Lower half of a toy quadcopter's body; it stands on this. In mm: z from the floor; x, y along and across each diagonal arm; X, Y for the body, tail at -Y.
- Upper shell: seam z=16, waists 37 from centre, pods radius 16 at x=112.5; Ø3.4 bosses end at (46, 0, 23.6) and (87, ±4.6, 17.6); 1.7 x 6 screws from below
- Motor holders: Ø1.8 pegs at (112.5, ±12.8), plate z=5.5
- Wheel: Ø21 at x=112.5, meshing inboard; shaft end z=1.1
- Guard screw: Ø1.7 at x=130.5, tip z=11
- Battery cradle: underside z=13.3, 1.7 x 6 screws at X=±23, Y=6 and -13
- Door: 35 wide, opens 100°; Ø2.8 pins at Y=13.3, z=6.8, to X=±20; hooks z=6.3, Y=-24 to -21
- Lenses: 18 x 7, 1 mm flange on z=10.7, at x=68
- Wires: two 0.8 mm pairs an arm
- Motor heat: 1 W a pod
- 100,000 yearly

At this volume the shell is moulded in ABS, 0.9 mm thick and parted at the seam. All openings run with the pull, so the mould needs no slides.

Screw wells bored 3.6 mm from below bring each head to 1.2 mm under its joint. A 1 mm socket on top of the well centres the upper shell's boss, and tabs 1.5 mm above the seam lead that shell on.

Each pod's floor has eight 3 x 7 mm slots, about 150 mm² in all, to let the motor's heat out. They start 5 mm from the axis and miss the mesh, so the shaft has solid floor to stand on.

Wires are held by forks that narrow from 1.8 to 1.5 mm. Two 0.8 mm wires side by side wedge there.

The door's pins drop into 3.1 mm notches open at the top. Ledges at z=6.2 catch its hooks with 0.1 mm of play, and two sloped stops ahead of the bay end its swing.

The part in build123d (millimetres):

```python
"""Lower shell."""

import functools
import math
from build123d import *

ARM = 112.5  # centre to rotor axis
ARM_ANGLES = (45, 135, 225, 315)
SEAM, SKIN, WALL, DRAFT = 16, 0.9, 1, 0.6
WAIST, ARM_HALF, ARM_END = 37, 6, 104  # centre to the seam between two arms; half width that an arm tends to; its end inside the pod
ARM_RISE, DOME_RISE, DOME_SPREAD = 11, 12, 44
ARM_DROP, BELLY_DROP, BELLY_SPREAD = 8, 4, 55  # belly
FULLNESS = 0.9  # 1 would be an elliptic section, without draft at the seam
POD_R, POD_TOP, POD_ROUND, POD_LEAN = 16, 21.2, 4, 0.5
TOWER_TOP = 32
COWL = [(SEAM, -27.2, 8.2, 12.5, 0), (21, -26, 7.8, 11.8, 0.1), (25, -23.8, 7.1, 10.5, 0.3), (28.5, -20.4, 6.2, 8.5, 0.55), (31, -15.8, 5.3, 6.4, 0.85), (TOWER_TOP, -11.5, 4.8, 5.2, 1)]
CUP_LEAN, CUP_ROUND = 0.7, 2.5
CHIN = [COWL[0], (12, -25.6, 6, 10.9, 0.15), (7.5, -24.2, 3, 9.5, 0.15), (3.5, -23, 0, 8.3, 0.4), (1.5, -20.6, -1, 6.4, 1)]  # cowl above the seam and chin below it: height, inner end and outer end from the rotor's axis, half width, and how flat the skin lies there
LUG_X, LUG_D, LUG_Z = 18, 5.2, 10  # takes the guard's screw
VENT_W, VENT_SLANT = 1.2, 22
BELLY_VENT_X, BELLY_VENT_IN, BELLY_VENT_L = (49.5, 52.3, 55.1), 5.3, 3.6
FLOOR_VENTS, FLOOR_VENT_R, FLOOR_VENT_L, FLOOR_VENT_W = 8, 8.5, 7, 3  # grille in each pod's floor
PILOT, PILOT_L, CLEAR, BOSS_D = 1.35, 6.5, 1.9, 3.4
WELL_D, WELL_BORE, WELL_FLOOR, WELL_SOCKET = 5.4, 3.6, 1.2, 1
ROOT_X, ROOT_JOINT, NECK_X, NECK_Y, NECK_JOINT = 46, 23.6, 87, 4.6, 17.6  # at a joint's height, boss and well meet
SHELL_SCREWS = [(ROOT_X, 0, ROOT_JOINT), (NECK_X, NECK_Y, NECK_JOINT), (NECK_X, -NECK_Y, NECK_JOINT)]
RIB, FLOOR_RIB_TOP = 0.9, 10.5
TAB_X, TAB_IN, TAB_W, TAB_RISE = (ROOT_X, 72), 1.7, 1.4, 1.5  # tabs that lead the upper shell on
LENS_X = 68
LENS_L = 18
LENS_W = 7
LENS_SEAT = 10.7
LENS_FLANGE = 1
FORK_W = 4.1
FORK_TOP = 15.7
FORK_FLOOR = 12.4
FORK_MOUTH = 1.8
FORK_THROAT = 1.5
ROOT_FORK_Y, SIDE_FORK_Y = 4.6, 6.4
FORKS = [(NECK_X, 0), (TAB_X[1], SIDE_FORK_Y), (ROOT_X, ROOT_FORK_Y), (ROOT_X, -ROOT_FORK_Y)]
MOTOR_Z = 6.5
HOLDER_Z = MOTOR_Z - WALL
PEG_Y = 12.8
PEG_D = 1.8
BAY_HALF, BAY_FRONT, BAY_WALL_TOP, BAY_WALL_END = 17.7, 17.5, 8.5, -9
DOOR_HALF = 17.5
DOOR_Z = 3.6
DOOR_T = 1
DOOR_CORNER = -42.5
DOOR_TOP = DOOR_Z + DOOR_T
HINGE_Y, HINGE_Z, PIN_D, PIN_END, PIN_PLAY = 13.3, 6.8, 2.8, 20, 0.15
BUFFER_Z, BUFFER_W, BUFFER_L = 2, 2, 5  # the open door stops on two of these
LATCH_TIP = -24
HOOK_Z = 6.3
HOOK_L = 3
HOOK_OUT = 0.9
HOOK_PLAY = 0.1
ROOF_Z = 13.3
CRADLE_SCREWS = [(x, y) for x in (-23, 23) for y in (6, -13)]
UP = (Align.CENTER, Align.CENTER, Align.MIN)
DOWN = (Align.CENTER, Align.CENTER, Align.MAX)
LEAN = math.tan(math.radians(DRAFT))


def arms(x=0, y=0, z=0):
    """The same place on all four arms."""
    return [Rot(0, 0, angle) * Pos(x, y, z) for angle in ARM_ANGLES]


def post(d, root, tip):
    """A round boss or core pin with draft, d across at its tip."""
    return Solid.make_cone(d / 2, d / 2 + LEAN * abs(tip - root), abs(tip - root), Plane((0, 0, tip), z_dir=(0, 0, root - tip)))


def pilot(mouth, floor, d=PILOT):
    """The cored hole for a tapping screw, with draft and a lead-in."""
    way = math.copysign(1, floor - mouth)
    return post(d - LEAN * abs(floor - mouth), mouth, floor).fuse(Solid.make_cone(0.7 * d, d / 2 - 0.1, 0.5, Plane((0, 0, mouth), z_dir=(0, 0, way))))


def rib(length, width, root, tip):
    """A rib with draft, length by width at its tip."""
    grow = 2 * LEAN * abs(tip - root)
    return Solid.make_loft([Wire.make_rect(length + more, width + more, Plane.XY.offset(z)) for z, more in ((tip, 0), (root, grow))], ruled=True)


def rim_y(x):
    """Half the width of the body at the seam, x along an arm."""
    return math.sqrt((WAIST**4 / 4 + ARM_HALF**2 * (x * x - WAIST**2)) / (x * x - ARM_HALF**2))


def skin_height(x, y, side):
    """How far the skin stands above (side 1) or below (side -1) the seam."""
    r = math.hypot(x, y)
    out = (x * y) ** 2 / (WAIST**4 / 4 + ARM_HALF**2 * (r * r - WAIST**2))  # 0 on the spines, 1 at the seam
    if side > 0:
        crown = ARM_RISE + DOME_RISE * math.exp(-((r / DOME_SPREAD) ** 2))
    else:
        crown, out = ARM_DROP + BELLY_DROP * math.exp(-((r / BELLY_SPREAD) ** 4)), (out + out**2) / 2
    edge = math.sqrt(1 - FULLNESS)
    return crown * (math.sqrt(1 - FULLNESS * out) - edge) / (1 - edge)


def skin_point(u, v, side, inset):
    """A point on one flank of an arm, inset under the skin: u from the centre to the pod, v from the spine to the seam."""
    rim_x = WAIST / math.sqrt(2) * (1 - u) + ARM_END * u
    across = 0.6 * math.sin(v * math.pi / 2) + 0.4 * v
    x, y = ARM_END * u + (rim_x - ARM_END * u) * across, rim_y(rim_x) * across
    z, step = skin_height(x, y, side), 0.001
    slope_x = (skin_height(x + step, y, side) - skin_height(x - step, y, side)) / (2 * step) if u < 1 else 0
    slope_y = (skin_height(x, y + step, side) - skin_height(x, y - step, side)) / (2 * step)
    inward = Vector(slope_x, slope_y, -1).normalized()
    if v == 1:
        inward = Vector(inward.X, inward.Y, 0) / (1 - inward.Z**2)
    return Vector(x + inset * inward.X, y + inset * inward.Y, SEAM + side * (z + inset * inward.Z))


def star(side, inset):
    """The X-shaped body on one side of the seam: eight like flanks, closed at the seam and at the arms' ends."""
    flank = Face.make_surface_from_array_of_points([[skin_point(i / 20, j / 12, side, inset) for j in range(13)] for i in range(21)], tol=0.01, min_deg=3)
    pair = [flank, flank.mirror(Plane.XZ)]
    arch = [face.edges().sort_by(Axis.X)[-1] for face in pair]
    sill = Edge.make_line(*(edge.vertices().sort_by(Axis.Z)[0 if side > 0 else -1] for edge in arch))
    faces = [face.rotate(Axis.Z, angle) for angle in ARM_ANGLES for face in (*pair, Face(Wire([*arch, sill])))]
    rim = [edge for edge in Shell(faces).edges() if abs(edge.center().Z - SEAM) < 0.001]
    return Solid(Shell([*faces, Face(Wire(rim))])).fix()


def pod(side, inset):
    """One half of a pod: a round cap or cup, with the cowl or chin that covers the motor."""
    depth, lean, edge, sections = (POD_TOP - SEAM, POD_LEAN, POD_ROUND, COWL) if side > 0 else (SEAM, CUP_LEAN, CUP_ROUND, CHIN)
    end = SEAM + side * (depth - inset)
    with BuildPart() as half:
        with BuildSketch(Plane.XZ) as profile:
            Polygon((0, SEAM), (POD_R - inset, SEAM), (POD_R - lean - inset, end), (0, end), align=None)
            fillet(profile.vertices().sort_by(Axis.X)[-2], edge - inset)
        revolve(axis=Axis.Z)
        for z, inner, outer, width, flat in sections:
            with BuildSketch(Plane.XY.offset(z - side * inset * flat)):
                with Locations(((inner + outer) / 2, 0)):
                    Ellipse((outer - inner) / 2 - inset, width - inset * (1 - flat / 4))
        loft()
    return half.part


@functools.cache
def skin(side, inset=0.0):
    """Body and pods on one side of the seam, as one solid."""
    middle, ends = star(side, inset), [place * pod(side, inset) for place in arms(ARM)]
    with BuildPart() as half:
        add(middle)
        add(ends)
    return half.part


def hollow(side, fittings):
    """A half shell with its bosses and ribs, which end in the wall. Those of the lower half stand past the seam."""
    outer, inner = skin(side), skin(side, SKIN)
    with BuildPart() as room:
        add(inner)
        add(fittings, mode=Mode.SUBTRACT)
    with BuildPart() as shell:
        add(outer)
        add(room.part, mode=Mode.SUBTRACT)
        if side < 0:
            add(split(fittings, bisect_by=Plane.XY.offset(SEAM), keep=Keep.TOP, mode=Mode.PRIVATE))
    return shell.part


def fork_slot():
    """The tapered slot of a fork, with a lead-in."""
    with BuildPart() as slot:
        with BuildSketch(Plane.YZ):
            side = [(FORK_THROAT / 2, FORK_FLOOR), (FORK_MOUTH / 2, FORK_TOP - 0.5), (FORK_MOUTH / 2 + 0.3, FORK_TOP + 0.1)]
            Polygon(*side, *[(-y, z) for y, z in reversed(side)], align=None)
        extrude(amount=RIB, both=True)
    return slot.part


with BuildPart() as fittings:
    for x, y, joint in SHELL_SCREWS:
        with Locations(*arms(x, y)):
            add(post(WELL_D, 0, joint + WELL_SOCKET))
    for x, y in FORKS:
        with Locations(*arms(x, y)):
            add(rib(RIB, FORK_W, 0, FORK_TOP))
    with Locations(*arms(ROOT_X)):
        add(rib(RIB, 2 * rim_y(ROOT_X), 0, FLOOR_RIB_TOP))
    for side in (-1, 1):
        with Locations(*arms(NECK_X, side * (NECK_Y + WELL_D / 2))):  # ties the well to the wall
            add(rib(RIB, 4, 0, SEAM - 0.3))
        for x in TAB_X:
            with Locations(*arms(x, side * (rim_y(x) - TAB_IN - TAB_W / 2))):
                add(rib(RIB, TAB_W, 0, SEAM + TAB_RISE))
            with Locations(*arms(x, side * (rim_y(x) - TAB_IN / 2))):
                add(rib(RIB, TAB_IN + 1, 0, SEAM - 0.3))
        with Locations(*arms(ARM, side * (PEG_Y + 1))):  # the motor holder stands on these
            add(rib(PEG_D + 2 * RIB, PEG_D + 2 * RIB + 2, 0, HOLDER_Z))
        with Locations((side * (BAY_HALF + PIN_END + WALL) / 2, HINGE_Y)):  # door bearing
            add(rib(PIN_END + WALL - BAY_HALF + 0.6, PIN_D + 2 * (PIN_PLAY + WALL), 0, BAY_WALL_TOP))
        with Locations((side * BAY_HALF, LATCH_TIP + HOOK_L / 2)):  # ledge for the latch
            add(rib(4 * HOOK_OUT, HOOK_L + 3, 0, HOOK_Z - HOOK_PLAY))
    with Locations((0, (BAY_FRONT + WALL + BAY_WALL_END) / 2)):
        add(rib(2 * (BAY_HALF + WALL), BAY_FRONT + WALL - BAY_WALL_END, 0, BAY_WALL_TOP))
    with Locations(*CRADLE_SCREWS):
        add(post(BOSS_D, 0, ROOF_Z))
    with BuildSketch(Plane.XY.offset(LENS_SEAT)):
        with Locations(*arms(LENS_X)):
            SlotOverall(LENS_L + 2 * LENS_FLANGE, LENS_W + 2 * LENS_FLANGE)
    extrude(amount=-LENS_SEAT)
half, slot = hollow(-1, fittings.part), fork_slot()
with BuildPart() as shell:
    add(half)
    with Locations(*arms(ARM + LUG_X)):
        add(post(LUG_D, SEAM, LUG_Z))
        add(pilot(SEAM, LUG_Z), mode=Mode.SUBTRACT)
    for x in (-DOOR_HALF, DOOR_HALF - BUFFER_W):
        with BuildSketch(Plane.YZ.offset(x)):
            Polygon((BAY_FRONT - 0.5, BUFFER_Z), (BAY_FRONT + 1.5, BUFFER_Z), (BAY_FRONT + BUFFER_L + 0.5, DOOR_TOP), (BAY_FRONT - 0.5, DOOR_TOP), align=None)
        extrude(amount=BUFFER_W)
    for x, y, joint in SHELL_SCREWS:
        with Locations(*arms(x, y)):
            add(post(WELL_BORE, 0, joint - WELL_FLOOR), mode=Mode.SUBTRACT)
            Cylinder(CLEAR / 2, joint, align=UP, mode=Mode.SUBTRACT)
        with Locations(*arms(x, y, joint)):  # socket for the upper shell's boss
            Cone(BOSS_D / 2 + 0.05, BOSS_D / 2 + 0.2, WELL_SOCKET, align=UP, mode=Mode.SUBTRACT)
    with Locations(*[place for x, y in FORKS for place in arms(x, y)]):
        add(slot, mode=Mode.SUBTRACT)
    with BuildSketch(Plane.XY.offset(LENS_SEAT)):  # way in for the lens's flange
        with Locations(*arms(LENS_X)):
            SlotOverall(LENS_L + 2 * LENS_FLANGE + 0.2, LENS_W + 2 * LENS_FLANGE + 0.2)
    extrude(amount=SEAM - LENS_SEAT, mode=Mode.SUBTRACT)
    with Locations(*arms(ARM, PEG_Y, HOLDER_Z), *arms(ARM, -PEG_Y, HOLDER_Z)):
        Cylinder(PEG_D / 2 + 0.05, HOLDER_Z - WALL - 0.3, align=DOWN, mode=Mode.SUBTRACT)
        Cone(PEG_D / 2 + 0.05, PEG_D / 2 + 0.3, 0.3, align=DOWN, mode=Mode.SUBTRACT)
    with Locations(*CRADLE_SCREWS):
        add(pilot(ROOF_Z, ROOF_Z - PILOT_L), mode=Mode.SUBTRACT)
    with BuildSketch():
        with Locations(*arms(LENS_X)):
            SlotOverall(LENS_L + 0.2, LENS_W + 0.2)
        for side in (-1, 1):
            for x in BELLY_VENT_X:
                with Locations(*arms(x, side * (rim_y(x) - BELLY_VENT_IN))):
                    SlotOverall(BELLY_VENT_L, VENT_W, rotation=90 + side * VENT_SLANT)
        with Locations(*arms(ARM)), PolarLocations(FLOOR_VENT_R, FLOOR_VENTS, 180 / FLOOR_VENTS):  # way out for the motor's cooling air; the floor stays shut under shaft and mesh
            SlotOverall(FLOOR_VENT_L, FLOOR_VENT_W)
        with Locations((0, BAY_FRONT)):  # battery bay, open to the tail
            Rectangle(2 * BAY_HALF, BAY_FRONT - DOOR_CORNER + 3, align=(Align.CENTER, Align.MAX))
    extrude(amount=SEAM, mode=Mode.SUBTRACT)
    with BuildSketch(Plane.YZ):  # notches for the door's pins
        with Locations((HINGE_Y, BAY_WALL_TOP)):
            SlotCenterToCenter(2 * (BAY_WALL_TOP - HINGE_Z), PIN_D + 2 * PIN_PLAY, rotation=90)
    extrude(amount=PIN_END + 0.3, both=True, mode=Mode.SUBTRACT)

result = shell.part
```
